- Holds a dispensing valve on a robot's tool flange.
- Datum: flange face, z = 0, outward plus.
- Flange, ISO 9409-1-31.5-4-M5: recess 20 H7, 6 deep; four M5 on 31.5 at 45°, 135°, 225° and 315°; a 5 mm dowel at (15.75, 0) that stands out 6.
- Valve: flat shoulder 58 across, with an M12 stud 14 long on the same axis.
- Valve and nozzle weigh about 0.4 kg and turn at up to 480°/s. Every millimetre of height loads the wrist.
- Oil and grease around.
- One per robot, 1,500 a year.

The valve needs a flat seat and an M12 thread on the flange's axis. A disc does both, and turning puts thread, seat and spigot on one centre.

It is 56 across, just inside the valve's shoulder, and 16 thick. That takes the 14 mm stud fully and hides the M5 heads: they sit in counterbores 8 deep and end 3 mm below the valve's seat. M5 x 16 screws then reach 8 mm into the flange.

A 19.96 spigot, 4 long, centres in the flange's recess. A 5.04 hole takes the dowel, so the bracket comes back to the same angle after removal. In 6061 the disc weighs about 0.1 kg; steel would be three times that at the end of the arm. Anodising protects it.

The part in CadQuery (millimetres):

```python
"""Tool bracket."""

import cadquery as cq

LEAD_IN = 0.5
PLAY = 0.04  # off the diameter of every spigot
M5_CLEAR = 5.5
M5_SINK = 9
DOWEL_LONG = 12

ISO_BOLT_CIRCLE = 31.5
ISO_BOLT_COUNT = 4
ISO_RECESS = 20
ISO_DOWEL = 5
BRACKET_D = 56
BRACKET_HIGH = 16
VALVE_THREAD = 12


def dowel_hole(d, deep, spot):
    """Blind reamed holes, with the drill's run-out under them."""
    pilot = round(d - 0.2, 1)
    return (
        cq.Workplane("XZ", origin=(*spot, 0))
        .polyline([(0, 0), (d / 2, 0), (d / 2, deep + 0.5), (pilot / 2, deep + 0.5), (pilot / 2, deep + 1.5), (0, deep + 1.5 + 0.18 * pilot)])
        .close()
        .revolve(360, (0, 0, 0), (0, 1, 0))
    )


ISO_DOWEL_AT = ISO_BOLT_CIRCLE / 2, 0
BRACKET_SINK = 8

# mates with ISO 9409-1-31.5-4-M5
spigot = (
    cq.Workplane("XY")
    .circle((ISO_RECESS - PLAY) / 2)
    .extrude(-4)
    .faces("<Z").edges()
    .chamfer(LEAD_IN)
)
bracket = (
    cq.Workplane("XY")
    .circle(BRACKET_D / 2)
    .extrude(BRACKET_HIGH)
    .edges("%CIRCLE")
    .chamfer(1)
    .union(spigot)
    .faces(">Z").workplane(origin=(0, 0, BRACKET_HIGH))
    .hole(VALVE_THREAD)
    .faces(">Z").workplane(origin=(0, 0, BRACKET_HIGH))
    .polarArray(ISO_BOLT_CIRCLE / 2, 180 / ISO_BOLT_COUNT, 360, ISO_BOLT_COUNT)
    .cboreHole(M5_CLEAR, M5_SINK, BRACKET_SINK)
    .cut(dowel_hole(ISO_DOWEL + PLAY, DOWEL_LONG / 2, ISO_DOWEL_AT))
)

result = bracket
```
